- Job: a stub shaft that carries the undriven end of a disconnector's rotor. The rotor turns 62° by hand, a few times a year.
- Datum: the rotor's middle, measured outward along its axis.
- An aluminium drive block, bored 30 mm, reaches from 289.5 to 334.5 mm. An 8 mm spring pin crosses it at 312 mm.
- Loose thrust washer and shims, bored 30 mm, fill the space up to the bush.
- A greased brass bush, bored 30 mm, lies from 346 to 358 mm in the frame's side.
- The rotor is already between the frame's sides when this shaft goes in from outside.
- The frame's flange ends at 400 mm, and nothing may stand out past it.
- Load: the crank at the far end pushes with 160 Nm / 0.09 m = 1.8 kN, 167 mm beyond its bush. With the bushes 704 mm apart, 420 N arrives here, plus about 150 N of rotor weight.
- Dry room. 1,000 a year.

This shaft has to slide in through the bush after the rotor is in place, so it is one plain diameter with no shoulder. It is turned to 29.8 mm, which gives 0.2 mm of play in the 30 mm bores, and both ends have a 1 mm chamfer to find the washers and the block.

Strength doesn't decide the diameter. About 570 N acts 17.5 mm from the block, so 10 Nm / 2,600 mm³ = 4 MPa. The bores set it. The quenched and tempered steel is harder than the brass, so wear falls on the bush, which can be replaced.

The shaft is 99 mm long. It enters the block by 43.5 mm of its 45, so its inner end stays below the block's face. The 8 mm cross hole is 21 mm from that end, at the block's middle. Its pin makes the shaft turn with the rotor, so sliding takes place in the greased bush and not in the aluminium. The outer end stops at 390 mm, 10 mm inside the flange's edge.

The part in OpenSCAD (millimetres):

```openscad
// Idle shaft, along z. z = 0 is its inner end, 291 mm from the rotor's middle; z runs outward.

$fn = 96;

FRAME_Y = 350;
BORE = 30;
SHAFT_D = BORE - 0.2;
SHAFT_CHAMFER = 1;
NEAR_END = -390;
STUB_Y = 291;
BUSH_L = 4;
PIN_D = 8;
SHIM_T = 1;
DISC_T = 10;
THRUST_Y = FRAME_Y - BUSH_L - 0.5;  // end play against the bushes
ROTOR_Y = THRUST_Y - SHIM_T - DISC_T;
BLOCK_L = 45;
BLOCK_Y = ROTOR_Y - BLOCK_L / 2;

// start, end: distances from the rotor's middle
// holes: [distance from the rotor's middle, angle, diameter] of each cross hole
module shaft(start, end, holes) {
    r = SHAFT_D / 2;
    l = end - start;
    c = SHAFT_CHAMFER;
    difference() {
        rotate_extrude()
            polygon([[0, 0], [r - c, 0], [r, c], [r, l - c], [r - c, l], [0, l]]);
        for (h = holes)
            translate([0, 0, h[0] - start])
                rotate([0, 90, h[1]])
                    cylinder(d = h[2], h = BORE, center = true);
    }
}

shaft(STUB_Y, -NEAR_END, [[BLOCK_Y, 0, PIN_D]]);
```
